- Links a thrust rod, four guide blocks and an electrode holder.
- Datum: centre of the rod's end face, on the electrode axis.
- Rod: 32 mm face, 20 mm pilot 2.5 mm long, M12 thread.
- Guide blocks: 34 mm wide, tops at height 48, centres 36 mm to each side, 9 and 59 mm forward; M4 threads 26 mm apart across each.
- Holder: live, 27 to 119 mm forward, shoulders at height 26. Its key is covered by an insulating pad 19.96 mm wide with its top at height 36; the pad's brim reaches height 28. It slides in from the front. Two M8 screws, at 51 and 105 mm, in 11.8 mm insulating sleeves.
- A 32 mm insulating disc, 2 mm thick with a 19.8 × 3 mm spigot, lies behind the holder.
- Room: 109 mm wide; 54 mm wide below height 37, between the guide's rails and their ledges; top below height 64.
- Load: 5.8 kN thrust; 570 N sideways or up at the cap, 387 mm forward.

Thrust and guiding come in at different heights, so the carriage is one milled piece with a foot on the axis and a deck above.

The foot is 25 mm thick and squeezed between rod and disc, so the thrust never bends the deck. A 20 mm recess centres the rod. From the front, a counterbore hides the M12 screw's head and takes the disc's spigot.

The deck is 106 × 70 × 12 mm on the four blocks. From it a nose 34 mm wide reaches over the holder, 119 mm from the rod. If the nose alone carries the 570 N, its weakest section, at the front screw hole, sees about 60 MPa. I choose 7075-T6 for that and for the small seat under the M12 screw's head.

A 20 mm keyway under the nose aims the holder, and its mouth flares by 1 mm a side to lead it in. The nose's underside is at height 28.5, 0.5 mm clear of the brim, so the clamping force goes through the key's top.

CAD program (FreeCAD, mm):

```python
"""Carriage."""

import math

import FreeCAD as App
import Part
from FreeCAD import Vector

SIDES = (-1, 1)
LEAD_IN = 0.5
CLEAR = {4: 4.5, 5: 5.5, 6: 6.6, 8: 9, 10: 11, 12: 13.5}
COUNTERBORE = {4: 7.5, 8: 14, 10: 17.5, 12: 20}
STROKE = 150
OPENING = 60
RETRACT = STROKE - OPENING
INSULATOR_T = 2
TRUNNION_Y = 212
ROD_L = 201
ROD_PILOT_D = 20
ROD_PILOT_L = 3
NUT_L = 42
NUT_HOME = -22
RAIL_X = 36
RAIL_Z = 24
BLOCK_TOP = 24
BLOCK_PITCH = 26
BLOCK_SPREAD = 50
CARRIAGE_Y = TRUNNION_Y + NUT_HOME - NUT_L - ROD_L - RETRACT
CARRIAGE_W, CARRIAGE_L, CARRIAGE_T, RIB_W, FOOT_T, FOOT_Z, GUIDE_AT, ROD_SCREW_SINK = 106, 70, 12, 34, 25, -20, -34, 16
GUIDE_BLOCKS = [(s * RAIL_X, GUIDE_AT + b * BLOCK_SPREAD / 2) for s in SIDES for b in (1, -1)]
DECK_Z = RAIL_Z + BLOCK_TOP
HOLDER_L = 92
HOLDER_TOP = 26
HOLDER_Y = CARRIAGE_Y - FOOT_T - INSULATOR_T
KEY_W = 16
KEY_H = 8
KEY_TOP, KEYWAY_W, RIB_L, RIB_Z = HOLDER_TOP + KEY_H, KEY_W + 2 * INSULATOR_T, FOOT_T + INSULATOR_T + HOLDER_L, HOLDER_TOP + INSULATOR_T + 0.5
HOLDER_SCREWS = (-24, -78)
HOLDER_SLEEVE_D = 12
Y = Vector(0, 1, 0)
Z = Vector(0, 0, 1)


def rounded(corners, z=0):
    """A polygon with a radius at each corner."""
    points = [Vector(u, v, z) for u, v, _ in corners]
    bends = []
    for i, (_, _, r) in enumerate(corners):
        p = points[i]
        if not r:
            bends.append((p, None, p))
            continue
        a = (points[i - 1] - p).normalize()
        b = (points[(i + 1) % len(points)] - p).normalize()
        half_angle = a.getAngle(b) / 2
        reach = r / math.tan(half_angle)
        middle = p + (a + b).normalize() * (r / math.sin(half_angle) - r)
        bends.append((p + a * reach, middle, p + b * reach))
    edges = []
    for i, (start, middle, end) in enumerate(bends):
        if middle is not None:
            edges.append(Part.Arc(start, middle, end).toShape())
        edges.append(Part.LineSegment(end, bends[(i + 1) % len(bends)][0]).toShape())
    return Part.Face(Part.Wire(edges))


def bored(point, into, d, depth, lead_in=0):
    """A flat-bottomed hole, with a lead-in if it is a seat."""
    hole = Part.makeCylinder(d / 2, depth - lead_in, point + into * lead_in, into)
    if lead_in:
        hole = hole.fuse(Part.makeCone(d / 2 + lead_in, d / 2, lead_in, point, into))
    return hole


def brick(xs, ys, zs):
    """A box between two values on each axis."""
    sizes = [abs(b - a) for a, b in (xs, ys, zs)]
    return Part.makeBox(*sizes, Vector(min(xs), min(ys), min(zs)))


GUIDE_SCREWS = [(x + a * BLOCK_PITCH / 2, y) for x, y in GUIDE_BLOCKS for a in SIDES]


def keyway():
    """Its mouth is flared, to lead the holder in from the front."""
    half = [(KEYWAY_W / 2, -FOOT_T - 1, 8.5), (KEYWAY_W / 2, 3 - RIB_L, 0), (KEYWAY_W / 2 + 1, -RIB_L, 0), (KEYWAY_W / 2 + 1, -RIB_L - KEYWAY_W, 0)]
    return rounded(half + [(-x, y, r) for x, y, r in reversed(half)])


def deck():
    """The plate on the four guide blocks, with the nose that reaches over the holder."""
    half = [(CARRIAGE_W / 2, 0, 4), (CARRIAGE_W / 2, -CARRIAGE_L, 4), (RIB_W / 2, -CARRIAGE_L, 10.5), (RIB_W / 2, -RIB_L, 0)]
    return rounded(half + [(-x, y, r) for x, y, r in reversed(half)], DECK_Z)


carriage = deck().extrude(Z * CARRIAGE_T)
carriage = carriage.fuse(brick((-RIB_W / 2, RIB_W / 2), (0, -RIB_L), (RIB_Z, DECK_Z)))
carriage = carriage.fuse(brick((-RIB_W / 2, RIB_W / 2), (0, -FOOT_T), (FOOT_Z, DECK_Z)))
carriage = carriage.removeSplitter()
carriage = carriage.cut(keyway().extrude(Z * (KEY_TOP + INSULATOR_T)))

top = DECK_Z + CARRIAGE_T
holes = [Part.makeCylinder(CLEAR[4] / 2, CARRIAGE_T + 2, Vector(x, y, DECK_Z - 1)) for x, y in GUIDE_SCREWS]
holes += [
    Part.makeCylinder(HOLDER_SLEEVE_D / 2, top - RIB_Z + 2, Vector(0, HOLDER_Y + y - CARRIAGE_Y, RIB_Z - 1))
    for y in HOLDER_SCREWS
]
holes += [
    bored(Y * -FOOT_T, Y, COUNTERBORE[12], ROD_SCREW_SINK, LEAD_IN),
    bored(Y * -FOOT_T, Y, CLEAR[12], FOOT_T),
    bored(Vector(0, 0, 0), Y * -1, ROD_PILOT_D, ROD_PILOT_L, LEAD_IN),
]
for hole in holes:
    carriage = carriage.cut(hole)

result = carriage.removeSplitter()
Part.show(result)
```
